Design the housing of a small axial fan: it guides the air, carries the motor and takes the leads. Datum: centre of the outlet face, heights toward the inlet, seen from the outlet.

- Lies between a spacer at 0 and a connector holder at 28 mm, in a 41.5 mm square bay.
- Four corner passages on a 32 mm square for 3 mm screws and a light pipe. At the inlet, one 5.3 mm screw head and two 5.5 mm spigots sink in 0.6 to 0.7.
- Spacer pegs: 2.4 mm, 2 long, at 17.2 right, 11.7 up and diagonally opposite.
- Bearing tube to hold: 7 mm, from 0.3 up. Driver board: 21 mm ring resting at 5.5. Rotor starts at 8.8.
- Impeller: 37 mm, five blades from 10 to 23.5, hub 23.6, 19,000 rpm.
- Four 1 mm leads run from the board to the lower inlet side.
- A floor tab, 1.2 wide, reaches 0.95 into the outline 11.2 left of centre, from 28 down to 10.5.
- Air -40 to 70 °C, flame class V-0; 300,000 a year.

The running gap governs the material. PBT-GF30 V0 keeps its size in warm and damp air, so the duct can widen from 37.5 to only 38.0 mm and leave 0.34 to 0.46 mm at the blade tips.

The body is 40 mm square with two flanges and corner posts. Four mould slides open the pockets between them, which keeps the walls even.

Six guide vanes, 1 mm thick at the foot, and a strut hold the motor cup. Seven supports against five blades means that the blades pass them one at a time.

The tube's seat is 0.08 mm wider a side, for glue. Six crush ribs overlap the tube by 0.05 and centre it while the glue sets.

Leads lie in a 2.2 mm groove in the strut, then in a 2.8 mm tunnel open below through a slit. Four lips on alternate sides leave 1.25 mm each but only 0.4 in a straight line, so a lead weaves in and stays.

A 2.8 × 1.8 mm notch in the rear flange passes the tab.

The part in CadQuery (millimetres):

```python
"""Fan frame. Origin at the centre of the outlet face, y up, z toward the inlet: seen from the outlet, x runs to the left."""

from math import atan2, cos, degrees, hypot, radians, sin
import cadquery as cq


def polar(r, angle):
    return r * cos(radians(angle)), r * sin(radians(angle))


SIDE, CORNER_R = 40, 3.3
HOLE_PITCH, HOLE_D = 32, 3.5  # fan 40 hole pattern
FAN_T = 28
CORNER = HOLE_PITCH / 2
SCREWS = [(-CORNER, CORNER), (-CORNER, -CORNER), (CORNER, -CORNER)]  # the light pipe takes the fourth corner
DRAFT = 1
CORING_D = 2.5
CORINGS = [(i * y, j * z) for y, z in ((17.2, 11.7), (11.7, 17.2)) for i in (-1, 1) for j in (-1, 1)]
PEGS = CORINGS[1:3]
PEG_L = 2
FLANGE_T, DUCT_OUT, POST_W, POST_STEP = 4, 41.2, 6.6, 0.2
DUCT_D, BASE_D, BASE_T, BASE_H, RIB_W = 37.5, 23.6, 1.5, 8, 1.2
VANES, VANE_T, VANE_H, VANE_LEAN = 7, 1, 7.4, 2.3  # one of them is the strut that carries the leads
LEAD_ANGLE = 237
LEAD_R = 21.3
GROOVE = 2.2
TUNNEL_D = 2.8
BORE_FLARE = 0.13
SLIT, SLIT_LEAD_IN, KEEPERS, KEEPER_PITCH, KEEPER_L, KEEPER_GAP = 2.1, 0.25, 4, 7.5, 2.5, 1.25
KEY_Y, KEY_W, KEY_H = 11.2, 2.8, 1.8  # way for a tab in the bay's floor, which stops a module that is turned over
TUBE_D = 7
BOSS_D = 10
BOARD_Z = 5.5
BOARD_D = 21
BITE, GLUE = 0.05, 0.08  # a side: what crush ribs overlap in a press fit, and the least gap for glue
HEAD_D = 5.3
SINK = 0.7
SINK_D = HEAD_D + 0.4  # takes the top screw's head, and the holder's two spigots
LEAD_Y, LEAD_Z = polar(LEAD_R, LEAD_ANGLE)
LOW = (True, True, False)
AXIS = ((0, 0, 0), (0, 0, 1))


def arc_middle(start, end, angle):
    """The middle of an arc that leaves its start at the given angle."""
    dx, dy = end[0] - start[0], end[1] - start[1]
    turn = (degrees(atan2(dy, dx)) - angle) / 2
    x, y = polar(hypot(dx, dy) / 2 / cos(radians(turn)), angle + turn)
    return start[0] + x, start[1] + y


def rounded_block(side):
    return cq.Workplane().box(side, side, FAN_T, centered=LOW).edges("|Z").fillet(CORNER_R)


def flared_bore(d):
    """A through bore, narrowest halfway."""
    r = d / 2
    points = [(0, 0), (r + BORE_FLARE, 0), (r, FAN_T / 2), (r + BORE_FLARE, FAN_T), (0, FAN_T)]
    return cq.Workplane("XZ").polyline(points).close().revolve(360, (0, 0, 0), (0, 1, 0)).val()


def motor_base():
    """A ribbed cup with the bearing tube's seat, on guide vanes that turn the swirl straight."""
    seat, rim = TUBE_D / 2 + GLUE, BOARD_D / 2 + 0.15
    up = 90 + DRAFT
    face = (-VANE_T / 2, 0), (-VANE_LEAN - VANE_T / 2, VANE_H)
    back = (VANE_T / 2, 0), (-VANE_LEAN + 0.2, VANE_H + 0.4)
    vane = (
        cq.Workplane("YZ", origin=(rim + 0.35, 0, 0))
        .moveTo(*face[0])
        .threePointArc(arc_middle(*face, up), face[1])
        .lineTo(*back[1])
        .threePointArc(arc_middle(*back, up), back[0])
        .close()
        .extrude(DUCT_D / 2 - rim)
    )
    rib = (
        cq.Workplane("YZ", origin=(seat + 0.5, 0, 0))
        .polyline([(-RIB_W / 2, 0), (RIB_W / 2, 0), (RIB_W / 2 - 0.06, BOARD_Z), (-RIB_W / 2 + 0.06, BOARD_Z)])
        .close()
        .extrude(rim - seat)
    )
    vane = vane.union(rib)

    base = (
        cq.Workplane("XZ")
        .polyline([(seat, 0), (BASE_D / 2, 0), (BASE_D / 2 - 0.08, BASE_H), (rim + 0.07, BASE_H), (rim, BASE_T), (BOSS_D / 2, BASE_T),
                   (BOSS_D / 2 - 0.1, BOARD_Z), (seat + 0.06, BOARD_Z)])
        .close()
        .revolve(360, (0, 0, 0), (0, 1, 0))
    )
    # crush ribs centre the bearing tube while its glue sets
    crush_rib = cq.Solid.makeCone(0.4, 0.36, BOARD_Z - 0.3)
    base = base.union(cq.Workplane().polarArray(TUBE_D / 2 - BITE + 0.4, 0, 360, 6).eachpoint(crush_rib))
    for k in range(1, VANES):
        base = base.union(vane.rotate(*AXIS, LEAD_ANGLE + k * 360 / VANES))

    # the strut for the leads
    side = [(GROOVE / 2 + 0.95, 0), (GROOVE / 2 + 0.9, GROOVE + 0.6), (VANE_T / 2, VANE_H)]
    strut = (
        cq.Workplane("YZ", origin=(rim + 0.35, 0, 0))
        .polyline(side + [(-y, z) for y, z in side[::-1]])
        .close()
        .extrude(DUCT_D / 2 - rim)
    )
    return base.union(strut.rotate(*AXIS, LEAD_ANGLE))


half, bore, duct = SIDE / 2, DUCT_D / 2, DUCT_OUT / 2

# the duct and its two flanges
inlet = FAN_T - FLANGE_T
outline = (
    cq.Workplane("XZ")
    .polyline([(0, 0), (SIDE, 0), (SIDE, FLANGE_T - 0.5), (duct, FLANGE_T + 0.1), (duct, inlet - 0.7), (duct + 0.6, inlet - 0.1),
               (SIDE, inlet + 0.5), (SIDE, FAN_T), (0, FAN_T)])
    .close()
    .revolve(360, (0, 0, 0), (0, 1, 0))
)
frame = cq.Workplane().box(SIDE, SIDE, FAN_T, centered=LOW).intersect(outline)

# corner posts
post = cq.Workplane().box(2 * SIDE, POST_W, FAN_T, centered=LOW)
posts = post.rotate(*AXIS, 45).union(post.rotate(*AXIS, -45)).intersect(rounded_block(SIDE - 2 * POST_STEP))
frame = frame.union(posts).intersect(rounded_block(SIDE))

# the wall round the leads' tunnel
frame = frame.union(cq.Workplane(origin=(LEAD_Y - 0.7, 2 - half, 0)).box(6.2, 4, FAN_T, centered=LOW))
frame = frame.cut(cq.Workplane(obj=cq.Solid.makeCone(bore, bore + 0.25, FAN_T)))
frame = frame.union(motor_base())

# the leads run out along their strut
groove_l = LEAD_R - BOARD_D / 2 + 1
groove = cq.Workplane(origin=(LEAD_R - groove_l / 2, 0, 0)).box(groove_l, GROOVE, GROOVE, centered=LOW)
frame = frame.cut(groove.rotate(*AXIS, LEAD_ANGLE))
window = cq.Workplane(origin=(8.2, 0, 0)).box(3, 5, BASE_T, centered=LOW)
frame = frame.cut(window.rotate(*AXIS, LEAD_ANGLE))

# and back through a tunnel, whose slit has short lips on alternate sides
slit_plane = cq.Workplane("XZ", origin=(LEAD_Y, -half, FAN_T / 2))
slit = slit_plane.rect(SLIT, FAN_T).extrude(-half - LEAD_Z)
keepers = (
    slit_plane
    .pushPoints([((-1) ** k * KEEPER_GAP, (k - (KEEPERS - 1) / 2) * KEEPER_PITCH) for k in range(KEEPERS)])
    .rect(SLIT, KEEPER_L)
    .extrude(-half - LEAD_Z)
    .edges("|Y")
    .fillet(0.4)
)  # a lead weaves past them unsqueezed, and can't come out straight
frame = frame.cut(slit.cut(keepers))
frame = frame.edges("<Y").filter(lambda e: abs(e.Center().x - LEAD_Y) < SLIT).chamfer(SLIT_LEAD_IN)

frame = frame.cut(cq.Workplane().pushPoints([(LEAD_Y, LEAD_Z)]).eachpoint(flared_bore(TUNNEL_D)))
frame = frame.cut(cq.Workplane().rarray(HOLE_PITCH, HOLE_PITCH, 2, 2).eachpoint(flared_bore(HOLE_D)))
frame = frame.cut(cq.Workplane(origin=(0, 0, FAN_T)).pushPoints(SCREWS).circle(SINK_D / 2).extrude(-SINK))
frame = frame.cut(cq.Workplane().pushPoints(PEGS).circle(CORING_D / 2).extrude(PEG_L + 0.6))
frame = frame.cut(cq.Workplane(origin=(KEY_Y, -half, FAN_T)).box(KEY_W, 2 * KEY_H, 3 * FLANGE_T))

result = frame
```
